- The dark face panel of a toy robot's head; it has no optical function.
- Datum: head's middle plane (x), joint plane of the head's halves (v, forward), and z from the line through two holes in the face. Millimetres.
- It lies in a recess 1.1 deep that follows the curved face. The face stands at v 23.7, 24 and 22 at z -9, 0 and 10, and curves back to the sides.
- Recess, right half, corners rounded: (0, -9.1), (11.7, -8.2), (14.6, -5.5), (15.2, 11.6), (11.8, 10.8), (6, 8.2), (0, 8), plus 0.12 all round.
- Beside and below the recess, a border of the face is itself sunk 0.55, out to this line, right half: (0, -10.4), (11.8, -9.6), (16.5, -7.7), (17.6, -5), (17.6, 8), (14, 10). From there the recess is only 0.55 deeper.
- Holes at x 7 and -7, through to the inside: 2.7 across from v 20 to 21.7, then 3.8.
- The inside of the head is open when it is fitted.
- Must survive drops, and a child must not be able to pick it off.
- 100,000 a year.

Since nobody looks through it, the panel can be black ABS, injection moulded, the colour going right through so that scratches don't show.

It follows the face's curve and is 1.4 mm thick: it stands 0.55 proud of the head, 1.1 proud of the sunk border beside and below it, and 0.25 clear of the recess floor. The underside of its edge lies below the surrounding face, at the border by 0.3, which leaves little for a fingernail.

Clips can be prised out again, and glue is slow and messy on a visible part. I use two studs of 2.5 mm through the head's holes. Each has a 3.4 shoulder that stops at v 21.7, so the studs set the panel's height and not its back. Inside, the ends are melted into heads 4.4 across and 1.2 high, which clamp the 1.7 mm of wall for good.

CAD program (build123d, mm):

```python
"""Visor.

Forward, the brief's v, is -y here, and the line through the two holes lies at z 226.
The studs are drawn as staked. They are moulded straight, 2.5 across, and reach to v 16.3, which gives the heads their volume.
"""

import math
from build123d import *

X, Y, Z = Vector(1, 0, 0), Vector(0, 1, 0), Vector(0, 0, 1)
FRONT = -Y
DRAFT = math.tan(math.radians(2))
PIN_DRAFT = math.tan(math.radians(0.7))
OVERRUN = 2  # a body runs this far past its parting before it is trimmed
PEG_D = 2.5
STUD_HEAD_D, STUD_HEAD_H = 4.4, 1.2  # of the studs, once they are staked hot inside the head
HEAD = ([(209.7, -18.3, 18.3, 22.5, 7.6, -0.02), (217, -19, 19, 23.7, 9), (226, -20, 20, 24, 13.6), (236, -19.8, 19.8, 22, 18.5), (241, -17.3, 17.3, 17, 17), (243.6, -11, 11, 10, 11.5), (244.4, -5, 5, 4, 5)], (0.67, 0.67, 0.5), "smooth")
VISOR = [(0, 216.9), (11.7, 217.8), (14.6, 220.5), (15.2, 237.6), (11.8, 236.8), (6, 234.2), (0, 234)]
VISOR_SINK, VISOR_RISE = 1.1, 0.55
VISOR_STUDS, VISOR_SEAT, VISOR_SHOULDER = [(-7, 226), (7, 226)], 20, 21.7


def spot(pull, u, z, v=0.0):
    """The point u across, z up and v along the pull."""
    return (Y if pull.X else X) * u + Z * z + pull * v


def mirrored(half):
    """A whole outline from its right half."""
    return [*half, *[(-u, z) for u, z in reversed(half) if u]]


def eased(points, ease=0.0, sharp=()):
    """A closed wire through corner points, each corner rounded over the length ease."""
    if not ease:
        return Wire.make_polygon(points)
    corners = []
    for k, point in enumerate(points):
        ways = [other - point for other in (points[k - 1], points[(k + 1) % len(points)])]
        corners.append([point + way.normalized() * min(ease, 0.45 * way.length) * (k not in sharp) for way in ways])
    edges = []
    for k, (before, after) in enumerate(corners):
        if k not in sharp:
            edges.append(Edge.make_bezier(before, points[k], after))
        edges.append(Edge.make_line(after, corners[(k + 1) % len(points)][0]))
    return Wire(edges)


def inset(outline, by):
    """An outline with every side moved inward."""
    turn = math.copysign(1, sum(a[0] * b[1] - a[1] * b[0] for a, b in zip(outline, [*outline[1:], outline[0]])))
    points, moved = [Vector(*p) for p in outline], []
    for k, point in enumerate(points):
        a, b = (Z.cross(side).normalized() * turn for side in (point - points[k - 1], points[(k + 1) % len(points)] - point))
        corner = point + (a + b) * (by / (1 + a.dot(b)))
        moved.append((corner.X, corner.Y))
    return moved


def tiers(outline, pull, steps, ease=0.0):
    """A loft along the pull through an outline that is inset at each step (v, inset)."""
    return Solid.make_loft([eased([spot(pull, u, z, v) for u, z in inset(outline, by)], ease) for v, by in steps], ruled=True)


def prism(outline, pull, v0, v1, draft=PIN_DRAFT, wall=0.0, ease=0.0):
    """An outline drawn from v0 to v1; it narrows on the way by its draft."""
    return tiers(outline, pull, [(v0, wall), (v1, wall + abs(v1 - v0) * draft)], ease)


def turned(profile, origin, axis, seam=None):
    """A profile of (radius, height) revolved about an axis."""
    seam = seam or (X if abs(axis.Z) > 0.9 else Z)
    face = Face(Wire.make_polygon([origin + seam * r + axis * h for r, h in profile]))
    return Solid.revolve(face, 360, Axis(origin, axis))


def rod(at, pull, d, v0, v1, draft=0.0):
    """A round bar along the pull, d across at v0; it widens on the way by its draft."""
    return turned([(0, v0), (d / 2, v0), (d / 2 + abs(v1 - v0) * draft, v1), (0, v1)], spot(pull, *at), pull)


def beyond(origin, normal, size=400):
    """All that lies on the far side of a plane."""
    plane = Plane(origin, z_dir=normal)
    return Solid.make_box(size, size, size, Plane(origin - (plane.x_dir + plane.y_dir) * size / 2, plane.x_dir, normal))


def behind(pull, v=0.0, slant=0.0):
    """All that lies on the other half's side of the parting."""
    return beyond(Z * 130 + X * slant * 130 + pull * v, -(pull - Z * slant * pull.X), 600)


def flowing(rows, count):
    """Rows on smooth curves that pass through the given ones and never overshoot them."""
    steps = [math.dist(a[:4], b[:4]) for a, b in zip(rows, rows[1:])]
    rates = [[(q - p) / h for p, q in zip(a, b)] for a, b, h in zip(rows, rows[1:], steps)]
    slopes = [rates[0], *([2 * p * q / (p + q) if p * q > 0 else 0 for p, q in zip(a, b)] for a, b in zip(rates, rates[1:])), rates[-1]]
    out = []
    for i in range(count):
        s, k = i * sum(steps) / (count - 1), 0
        while k < len(steps) - 1 and s > steps[k]:
            s, k = s - steps[k], k + 1
        t, h = s / steps[k], steps[k]
        out.append([(1 + 2 * t) * (1 - t) ** 2 * a + t * (1 - t) ** 2 * h * p + t * t * (3 - 2 * t) * b + t * t * (t - 1) * h * q for a, b, p, q in zip(rows[k], rows[k + 1], slopes[k], slopes[k + 1])])
    return out


def row_at(rows, z):
    a, b = next(((a, b) for a, b in zip(rows, rows[1:]) if z <= b[0]), rows[-2:])
    t = min(max((z - a[0]) / (b[0] - a[0]), 0), 1)
    return [z, *(p + (q - p) * t for p, q in zip(a[1:], b[1:]))]


def row_inside(rows, z, wall):
    """The sizes at z of the surface that lies a wall's thickness inside the rows."""
    near = [(row_at(rows, z + wall * math.sin(k * math.pi / 24)), wall * math.cos(k * math.pi / 24)) for k in range(-12, 13)]
    least = min if wall > 0 else max
    return [z, -least(-r[1] - w for r, w in near), least(r[2] - w for r, w in near), least(r[3] - w for r, w in near)]


def section(row, pull, form, wall, lean, slant):
    """One half section: round, with form = (fullness, fullness, place of the crown), or bevelled, with form = (bevel, bevel, ease)."""
    z, u0, u1, high, tilt = row
    past, lean = OVERRUN + 1, min(lean, 0.2 * (u1 - u0) / high)
    place = lambda u, v: spot(pull, u, z + tilt * v, v) + X * slant * (z + tilt * v)
    low, far = (lambda v: place(u0 + lean * v, v)), (lambda v: place(u1 - lean * v, v))
    if isinstance(form[0], tuple):
        room = (u1 - u0) / 2 - lean * high
        (a, b), (c, d) = ((min(du * (left := max(1 - wall / (du + dv), 0.4)), 0.85 * room), min(dv * left, 0.75 * high)) for du, dv in form[:2])
        corners = [low(-past), low(high - b), place(u0 + lean * high + a, high), place(u1 - lean * high - c, high), far(high - d), far(-past)]
        return eased(corners, max(form[2] - wall / 2, 0) if form[2] > 2 or wall < 0.8 else 0, sharp=(0, 5))
    k0, k1, crown = form[0], form[1], u0 + (u1 - u0) * form[2]
    top = lambda u, k: place(crown + (u - crown) * k, high)
    poles = [low(-past), low(-past / 2), low(0), low(high * k0), top(u0 + lean * high, k0), top(crown, 0), top(u1 - lean * high, k1), far(high * k1), far(0), far(-past / 2), far(-past)]
    curve = Edge.make_bspline(poles, [0, 0, 0, 0, 0.5, 1, 2, 3, 4, 5, 5.5, 6, 6, 6, 6], 3)
    return Wire([curve, Edge.make_line(poles[-1], poles[0])])


def body(shape, pull, wall=0.0, slant=0.0):
    """One half of a sculpted body, or with wall the room inside it.

    shape is (rows, form, "smooth" or "ruled"); a row is (z, u0, u1, front or inner depth, back or outer depth, tilt).
    """
    given, form, kind = shape
    side, rows = 4 if pull.X + pull.Y > 0 else 3, []
    for k, row in enumerate(given):
        rows.append([*row[:3], row[side], (row[5] if len(row) > 5 else 0) + DRAFT * (1 - 2 * k / (len(given) - 1))])
    fine = flowing(rows, 80) if kind == "smooth" else rows
    z0, z1 = rows[0][0] + wall, rows[-1][0] - wall
    if wall:
        levels = [z0, *(r[0] for r in fine[1:-1] if z0 + 0.4 < r[0] < z1 - 0.4), z1]
        tilts = [row_at(fine, z + wall * (2 * (z - z0) / (z1 - z0) - 1))[4] for z in levels]
        fine = [[*row_inside(fine, z, wall), tilt] for z, tilt in zip(levels, tilts)]
    rows = flowing(fine, 14) if kind == "smooth" else fine
    wires = []
    for k, row in enumerate(rows):
        steep = max(math.hypot(1, max(abs(b[1] - a[1]), abs(b[2] - a[2])) / (b[0] - a[0])) for a, b in zip(rows[max(k - 1, 0):], rows[max(k, 1):k + 2]))
        wires.append(section(row, pull, form, wall, DRAFT * min(steep, 3), slant))
    return Solid.make_loft(wires, ruled=kind == "ruled").cut(behind(pull, -OVERRUN, slant))


def stud(at, pull, seat, root):
    """A stud that reaches from its root down through another piece, with its staked head under the seat."""
    r, head = PEG_D / 2, STUD_HEAD_D / 2
    return turned([(0, seat - STUD_HEAD_H), (head, seat - STUD_HEAD_H), (head, seat), (r, seat), (r, root), (0, root)], spot(pull, *at), pull)


with BuildPart() as visor:
    add(prism(mirrored(VISOR), FRONT, 3, 45, 0, ease=1.5))
    add(body(HEAD, FRONT, -VISOR_RISE), mode=Mode.INTERSECT)
    add(body(HEAD, FRONT, VISOR_SINK - 0.25), mode=Mode.SUBTRACT)
    add([stud(at, FRONT, VISOR_SEAT, VISOR_SHOULDER + 1) for at in VISOR_STUDS])
    add([rod(at, FRONT, PEG_D + 0.9, VISOR_SHOULDER, HEAD[0][2][3] - 0.6, DRAFT) for at in VISOR_STUDS])

result = visor.part
```
